At the top of a vehicle's mast go four small electronic units that must work in air and survive 30 m of sea water. They will be sealed in resin; design what holds them. Quantity: one.

The mast is a 25 mm tube, and a 5 mm cable comes up its centre. The units are a Wi-Fi module (14 × 25 × 4 mm), a remote receiver (12 × 30 × 6), a satellite antenna (25 × 25 × 8) and a magnetic switch (4 × 14 × 4). The satellite antenna must face the sky. The switch must respond to a magnet held against the outside, so keep it within 5 mm of the surface. Resin has to get under every unit as well as over it. Radio signals pass in all directions. Keep it compact, as it drags through the water at 1 m/s and may be knocked in handling.

The holder is also the mould for the resin, and it stays on, so it must let radio waves through. A cup sintered in PA12 does that; it is filled and painted.

The three radio units stand in a row 70.5 mm long, which gives a cup of 80 × 44 × 26 mm with 2 mm walls. The cable rises between the Wi-Fi module and the receiver, so the mast's socket is 15 mm off the cup's middle. The socket is 25.2 mm wide and 9 mm deep. Above it a 3 mm floor with a 10 mm hole lets the cable through. That leaves a gap of 2.5 mm all round the cable, through which the resin would run out. So the cup is filled before it goes on the mast, with the gap stopped with putty from the socket's side; the putty comes out once the resin is hard.

Each unit rests on a pad 1.5 mm high and half its own length and width, so resin flows under its edges. The room is 14 mm deep, which leaves 4.5 mm of resin over the satellite antenna, the tallest unit. The switch's pad puts its end 4 mm from the outer face.

The model, in FreeCAD:

```python
"""Antenna head. The cup in which the three radio modules and the stop switch are potted, each on a pad."""

import FreeCAD as App
import Part
from FreeCAD import Vector

MAST_D = 25
HEAD, HEAD_AFT, HEAD_SOCKET, HEAD_FLOOR = (80, 44, 26), 15, 9, 12
HEAD_HOLE = 10
HEAD_PAD = 1.5


def rounded_box(length, width, height, radius, z=0):
    box = Part.makeBox(length, width, height, Vector(HEAD_AFT - length / 2, -width / 2, z))
    upright = [e for e in box.Edges if e.BoundBox.ZLength > height / 2]
    return box.makeFillet(radius, upright)


HEAD_MODULES = {"Wi-Fi module": ((-14, 0), (14, 25, 4)), "Stop switch": ((0, 11), (4, 14, 4)), "Remote receiver": ((14, 0), (12, 30, 6)),
                "Satellite antenna": ((37, 0), (25, 25, 8))}


def head_room():
    return rounded_box(HEAD[0] - 4, HEAD[1] - 4, HEAD[2], 1, HEAD_FLOOR)


def head_pads():
    pads = []
    for (x, y), size in HEAD_MODULES.values():
        length, width = size[0] / 2, size[1] / 2
        pads.append(Part.makeBox(length, width, HEAD_PAD, Vector(x - length / 2, y - width / 2, HEAD_FLOOR)))
    return pads


head = rounded_box(*HEAD, 2)
head = head.cut(head_room())
head = head.cut(Part.makeCylinder((MAST_D + 0.2) / 2, HEAD_SOCKET))
head = head.cut(Part.makeCylinder(HEAD_HOLE / 2, HEAD_FLOOR))
head = head.multiFuse(head_pads()).removeSplitter()

result = head
Part.show(result)
```
